- Job: the fixed table of a small laser cutter. It carries two jaws that hold the sheet by its edges; beam and scrap fall through between them.
- Datum: centre of the cutting field, x across, y rearward.
- The nozzle travels x ±100, y ±150 mm.
- Below: two upright bearers, 12 mm thick and 304 long, centred at y -178 and +188. Each has M6 threads at x ±83.
- Above: jaws 40 wide and 380 long, lying along y. They slide flat over the table, and each is held by two M5 screws at y ±170, 21 to 31 mm from its inner edge. The width between the two inner edges must be settable from 224 mm down to 8 mm.
- Room: the moving gantry leaves x ±155 free.
- Load: 590 N anywhere. Hot spatter.
- 300 a year.

The frame has to be open in the middle, flat on top and full of threads. I cut it from levelled 12 mm S235 plate, then counterbore and tap it.

The opening is 224 x 324 mm, 12 mm beyond the nozzle's travel on every side. At 304 mm wide, the frame clears the gantry by 3 mm a side and keeps side rails 40 mm wide. With 590 N in the middle of one rail, between bearers 366 mm apart, the stress is 56 MPa (590 x 366 / 4 / 960).

Each jaw gets two rows of six M5 threads at 20 mm pitch, from x 133 down to 33. The slots in the jaws cover half of each step; setting the two jaws one step apart covers the other half. The M6 heads sink 6.5 mm, so the jaws slide over them, and at x ±83 they fall midway between two threads.

CAD program (OpenSCAD, mm):

```openscad
// Table frame. y runs from the machine's front face and z from the floor:
// the centre of the cutting field is at x 0, y 290, and the frame's top at z 183.

$fn = 96;
eps = 0.01;

function both(half, mid = 0) = [mid - half, mid + half];

TABLE_Y = 290;
TABLE_Z = 189;
TABLE_T = 12;
TABLE_HALF = [152, 190];
TABLE_OPENING = [112, 162];
JAW_T = 6;
JAW_SLOT = [21, 31];
JAW_SCREW_Y = both(170);
JAW_PITCH = 20;
JAW_PLACES = 6;
FRAME_Z = [TABLE_Z - JAW_T - TABLE_T, TABLE_Z - JAW_T];
BEARER_Y = [112, 478];
BEARER_T = 12;
POCKET_R = 6;

// Table screws: M6 cap heads, sunk into the frame
TABLE_SCREW_X = both(83);
TABLE_SCREW_SEAT = FRAME_Z[1] - 6.5;
TABLE_SCREW_CLEARANCE = 6.6;
TABLE_SCREW_COUNTERBORE = 11;

// Jaw screws: M5, tapped through the frame
JAW_SCREW_D = 5;

// A box between these coordinates; r rounds its upright edges.
module block(xs, ys, zs, r) {
    translate([xs[0], ys[0], zs[0]])
        linear_extrude(zs[1] - zs[0])
            offset(r) offset(delta = -r)
                square([xs[1] - xs[0], ys[1] - ys[0]]);
}

// An upright hole at the current x and y, between two heights.
module hole(d, zs) {
    translate([0, 0, zs[0]])
        cylinder(d = d, h = zs[1] - zs[0]);
}

// Clearance holes, counterbored from above the heads' seats.
module table_screw_holes() {
    for (x = TABLE_SCREW_X, y = BEARER_Y)
        translate([x, y, 0]) {
            hole(TABLE_SCREW_CLEARANCE, [FRAME_Z[0] - eps, TABLE_SCREW_SEAT + eps]);
            hole(TABLE_SCREW_COUNTERBORE, [TABLE_SCREW_SEAT, FRAME_Z[1] + eps]);
        }
}

// Tapped holes for every place of the jaws, on both sides.
module jaw_screw_holes() {
    for (s = [-1, 1], k = [0 : JAW_PLACES - 1], y = JAW_SCREW_Y)
        translate([s * (TABLE_OPENING[0] + JAW_SLOT[0] - k * JAW_PITCH), TABLE_Y + y, 0])
            hole(JAW_SCREW_D, [FRAME_Z[0] - eps, FRAME_Z[1] + eps]);
}

module table() {
    difference() {
        block(both(TABLE_HALF[0]), [BEARER_Y[0] - BEARER_T, BEARER_Y[1] + BEARER_T], FRAME_Z, r = 4);
        block(both(TABLE_OPENING[0]), both(TABLE_OPENING[1], TABLE_Y),
              [FRAME_Z[0] - eps, FRAME_Z[1] + eps], r = POCKET_R);
        table_screw_holes();
        jaw_screw_holes();
    }
}

table();
```
